The robot's tilting head hangs on a reducer at one side of the wrist. This stub steadies it at the other.

Datum is the machined face of the wrist housing, outward positive.
- The housing has a 47 mm bore, with a bearing whose outer ring ends 5 mm below the face and must be held there through a 0.3 mm shim. Six M5 threads lie on a 64 mm circle, 12 deep.
- The head brings an 80 × 100 × 7 lip seal, from 5 to 12, and an 80 × 100 × 10 bearing, from 13 to 23.
- A gear hub 31 mm across turns through the middle. Its toothed disc, 92 mm across, begins at 28.

With the wrist on its side, 165 kg at 520 mm puts 842 N m across bearings 168 mm apart, so expect 5 kN here. The head tilts ±125°, in grease. 1,000 a year.

The part is a thick ring that does three jobs. Its 80 mm journal carries the bearing and the seal side by side. A lip of 85 mm at the outer end locates the bearing. A 47 mm spigot reaches 4.7 mm into the housing, centres the ring, takes the side load and holds the inner bearing's ring through the shim.

The 41 mm bore leaves 5 mm round the gear hub. The ring ends at 26 mm, 2 short of the toothed disc. The M5 heads must therefore sink: counterbores 6 deep hide their 5 mm.

The load acts 18 mm from the face, so it tips the ring with only 90 N m. That adds 4 × 90 / (6 × 0.064) = 0.9 kN to the most loaded screw.

Just 3 mm of steel remains between a counterbore and the journal, so I use 42CrMo4. It is turned, and the journal is ground for bearing and lip. The journal's inner end tapers at 25° to open the seal.

The model, in CadQuery:

```python
"""Wrist trunnion."""

import cadquery as cq

CLEARANCE = 5.5  # M5
LEAD_IN = 0.5
PLAY, FIT = 0.04, 0.01  # off each spigot's diameter; a bearing is so much tight on its shaft
TWIST_BEARING_OUTSIDE = 47  # double-row angular ball bearing 3005, 25 x 47 x 16
SUPPORT_BEARING_BORE, SUPPORT_BEARING_WIDTH = 80, 10  # thin ball bearing 6816, 80 x 100 x 10
SHIM = 0.3

HUB_FAR = 56
SUPPORT_Y = 69
SCREW_CIRCLE, SCREW_COUNT = 64, 6
TRUNNION_JOURNAL = SUPPORT_Y + SUPPORT_BEARING_WIDTH - HUB_FAR  # the seal runs on it beside the bearing; its end is bedded on the wrist housing's face in flange sealant
TRUNNION_HEIGHT, TRUNNION_SUNK = TRUNNION_JOURNAL + 3, 6

spigot_r = (TWIST_BEARING_OUTSIDE - PLAY) / 2
journal_r = (SUPPORT_BEARING_BORE + FIT) / 2
flange_r = 85 / 2
bore_r = 41 / 2
spigot_end = SHIM - 5
taper_rise, taper_lead = 2.4, 5.2  # a taper slopes by 25 degrees

# (radius, z) corners; the bore's inner end stays sharp
profile = [
    (bore_r, spigot_end),
    (spigot_r - LEAD_IN, spigot_end),
    (spigot_r, spigot_end + LEAD_IN),
    (spigot_r, 0),
    (journal_r - taper_rise, 0),
    (journal_r, taper_lead),
    (journal_r, TRUNNION_JOURNAL),
    (flange_r - LEAD_IN, TRUNNION_JOURNAL),
    (flange_r, TRUNNION_JOURNAL + LEAD_IN),
    (flange_r, TRUNNION_HEIGHT - LEAD_IN),
    (flange_r - LEAD_IN, TRUNNION_HEIGHT),
    (bore_r + LEAD_IN, TRUNNION_HEIGHT),
    (bore_r, TRUNNION_HEIGHT - LEAD_IN),
]

blank = cq.Workplane("XZ").polyline(profile).close().revolve(360, (0, 0, 0), (0, 1, 0))

# counterbored screw holes
result = (
    blank.faces(">Z")
    .workplane(origin=(0, 0, TRUNNION_HEIGHT))
    .polarArray(SCREW_CIRCLE / 2, 180 / SCREW_COUNT, 360, SCREW_COUNT)
    .cboreHole(CLEARANCE, 10, TRUNNION_SUNK)
)
```
